Two compressed-air hoses plug into the back of a robot's base, and their bulkhead fittings need a carrier. The fittings have M14 threads, 19 mm hexagons and nuts behind. They must face the rear, beside the connector panel at x 322. Allow for a 100 N pull on a hose.

Datum: the robot's turning axis, z from the sole. The carrier goes on the side wall of the connection housing, at y 125, which spans x 200 to 322 and ends at z 236. The wall has M5 threads at x 240 and 280, z 205. A screw head, 9.5 mm across and 2.75 mm high, stands on it at x 308, z 210.

Behind the fittings the hoses enter a conduit that runs along y at x 272, z 275. It needs support there, in a stock grommet for a 28 mm hole. The column turns above z 380. We build 1,000 robots a year.

One bent sheet can do both jobs: a plate on the housing's wall, and a flange across its rear end for the fittings. I use 3 mm S355, laser-cut, bent once and painted.

The flange turns away from the housing, so the hoses have free room to curve from the fittings to the conduit. The fittings sit 50 mm apart, at z 190 and 240. Their hexagons are 22 mm over the corners, which leaves 28 mm for a spanner. A 100 N pull acts about 28 mm from the bend: 2,800 N mm on a section of 113 × 3² / 6 = 170 mm³ gives 17 MPa.

The plate rises above the housing to hold the conduit's grommet, with at least 11 mm of metal round its hole. A 14 mm hole clears the housing's screw head, so the plate lies flat.

The part in FreeCAD (millimetres):

```python
"""Supply bracket. Carries the bulkhead fittings of the air lines.

Drawn lying down: x is from the robot's axis, y is the height above the sole.
The face at z = 3 lies on the housing's wall, and the flange points to -z, away from it.
"""

import FreeCAD as App
import Part
from FreeCAD import Vector

CLEAR = {3: 3.4, 4: 4.5, 5: 5.5, 6: 6.6, 8: 9, 10: 11, 12: 13.5, 20: 22}
PORTAL_X = 200
HOUSING = (122, 250, 214, 2.5)  # deep, wide, high, sheet
HOUSING_Z = 129
TAB_SCREW = 14
TAB_INSET = 26
SUPPLY_T, SUPPLY_SCREWS, SUPPLY_FITTINGS = 3, ((240, 205), (280, 205)), (190, 240)
AIR_HOLE = (272, 275)
SUPPLY_GROMMET = 28


def slab(points, thick):
    """A polygon; a third number rounds that corner."""
    corners = [Vector(p[0], p[1], 0) for p in points]
    solid = Part.Face(Part.makePolygon(corners + corners[:1])).extrude(Vector(0, 0, thick))
    for x, y, r in (p for p in points if len(p) == 3):
        middle = Vector(x, y, thick / 2)
        edges = [e for e in solid.Edges if e.CenterOfMass.distanceToPoint(middle) < 0.01]
        solid = solid.makeFillet(r, edges)
    return solid


def pierce(sheet, d, points, reach=12):
    """Holes through the sheet that lies in the XY plane."""
    return sheet.cut([Part.makeCylinder(d / 2, reach, Vector(x, y, -reach / 2)) for x, y in points])


SUPPLY_X, SUPPLY_Z, SUPPLY_FLANGE = 335, (155, 268), 50

t, (low, high) = SUPPLY_T, SUPPLY_Z

plate = slab([(205, low, 6), (SUPPLY_X, low), (SUPPLY_X, high), (SUPPLY_X - 10, high), (255, 318, 25), (205, 300, 10)], t)
plate = pierce(plate, CLEAR[5], SUPPLY_SCREWS)
plate = pierce(plate, SUPPLY_GROMMET, [AIR_HOLE])
plate = pierce(plate, 14, [(PORTAL_X + HOUSING[0] - TAB_SCREW, HOUSING_Z + HOUSING[2] / 2 - TAB_INSET)])

# A right-angle bend of inside radius t at the plate's edge
edge = Part.makePolygon([
    Vector(SUPPLY_X, low, 0),
    Vector(SUPPLY_X, high, 0),
    Vector(SUPPLY_X, high, t),
    Vector(SUPPLY_X, low, t),
    Vector(SUPPLY_X, low, 0),
])
bend = Part.Face(edge).revolve(Vector(SUPPLY_X, high, -t), Vector(0, 1, 0), 90)

# The flange: x along the edge from its high end, y away from the bend
flange = slab([(0, 0), (high - low, 0), (high - low, SUPPLY_FLANGE, 6), (0, SUPPLY_FLANGE, 6)], t)
flange = pierce(flange, 14.3, [(high - z, SUPPLY_FLANGE / 2) for z in SUPPLY_FITTINGS])
flange.Placement = App.Placement(
    Vector(SUPPLY_X + t, high, -t),
    App.Rotation(Vector(0, -1, 0), Vector(0, 0, -1), Vector(1, 0, 0), "ZXY"),
)

result = plate.multiFuse([bend, flange]).removeSplitter()
Part.show(result)
```
